At the nose and at the tail of a drone, this piece carries the arm out from the frame. Along the arm's axis, from the mouth of the arm's fitting: the rotor is 580 mm outboard and pushes up with 300 N; the fitting has a 50.4 mm bore with a rubber disc to press on at 44 mm outboard, and two opposed horizontal M5 screws at 16 mm. Inboard, a 44 mm thick frame member, centred at 167 mm, has a 50.4 mm bore tilted 7° and one M5 screw from above at its middle. Two 5.5 mm power leads and a 3 mm signal lead must get inside, at the nose from inboard of that member and at the tail between it and a weather plate. Each end has such a plate, with a 54 mm hole, centred 33 mm inboard at the nose and 49 mm at the tail. One hundred are used a year.

The greatest bending comes at the member's outer face, 145 mm inboard: 300 N x 0.725 m = 218 N·m. A plain 6061-T6 tube, 50 mm outside and 44 mm inside, has a section modulus of 4,910 mm³, so it sees 44 MPa. Stock tube, sawn, drilled in a jig and rounded at one edge, is enough.

It runs from 190 mm inboard to the fitting's rubber disc at 44 mm. On the axis that takes it through the whole member; at the bottom its square end stops 2.5 mm short of the inner face, as the bore is tilted, and 42 mm of bond remains there. Both bores leave 0.2 mm a side for epoxy. The screws' tips enter 5.2 mm holes and pin the bonded joints.

At the nose the leads enter by the open inner end, at the tail through a 24 mm port 99 mm inboard, behind the weather plate. I put it in the tube's side, near the neutral axis for thrust, where a hole costs little bending strength.

On bare cut edges at the port and the inner end, the power leads could chafe through and short as the frame shakes. So the bore's edge at the inner end is rounded by 1 mm, and the port is deburred and lined with rubber edging for a 3 mm wall; edging 1 mm thick leaves 22 mm for the three leads. The port is lined at the nose too, as the leads there pass it inside the tube.

The part in FreeCAD (millimetres):

```python
"""End stub."""

from math import cos, radians, sin

import FreeCAD as App
import Part
from FreeCAD import Vector

TUBE_D = 50
STUB_BORE, END_STUB_L, STUB_PORT_X, STUB_PORT_D = 44, 190, -99, 24  # the port is deburred and lined with rubber edging
STUB_ROUND = 1  # of the bore's edge at the inner end, where the nose's leads enter
END_STUB_SCREW_X, STUB_HOLE_D = -167, 5.2  # the screws' tips pin the bonded stubs
ROOT_SEAT = 44
ROOT_SCREW_X = 16


def turned_about_x(angle):
    return Vector(0, -sin(radians(angle)), cos(radians(angle)))


def across(x, angle, d):
    """A hole through both walls."""
    return [(x, angle, d), (x, angle + 180, d)]


END_STUB_HOLES = [(END_STUB_SCREW_X, 0, STUB_HOLE_D), *across(ROOT_SCREW_X, 90, STUB_HOLE_D), (STUB_PORT_X, 90, STUB_PORT_D)]
d = TUBE_D
bore = STUB_BORE
start = -END_STUB_L
end = ROOT_SEAT
holes = END_STUB_HOLES

axis = Vector(1, 0, 0)
tube = Part.makeCylinder(d / 2, end - start, Vector(start, 0, 0), axis)
tube = tube.cut(Part.makeCylinder(bore / 2, end - start, Vector(start, 0, 0), axis))
tube = tube.makeFillet(STUB_ROUND, [
    e for e in tube.Edges
    if isinstance(e.Curve, Part.Circle) and abs(e.Curve.Radius - bore / 2) < 0.01 and e.Curve.Center.x < 0
])
for x, angle, size in holes:
    tube = tube.cut(Part.makeCylinder(size / 2, d, Vector(x, 0, 0), turned_about_x(angle)))

result = tube
Part.show(result)
```
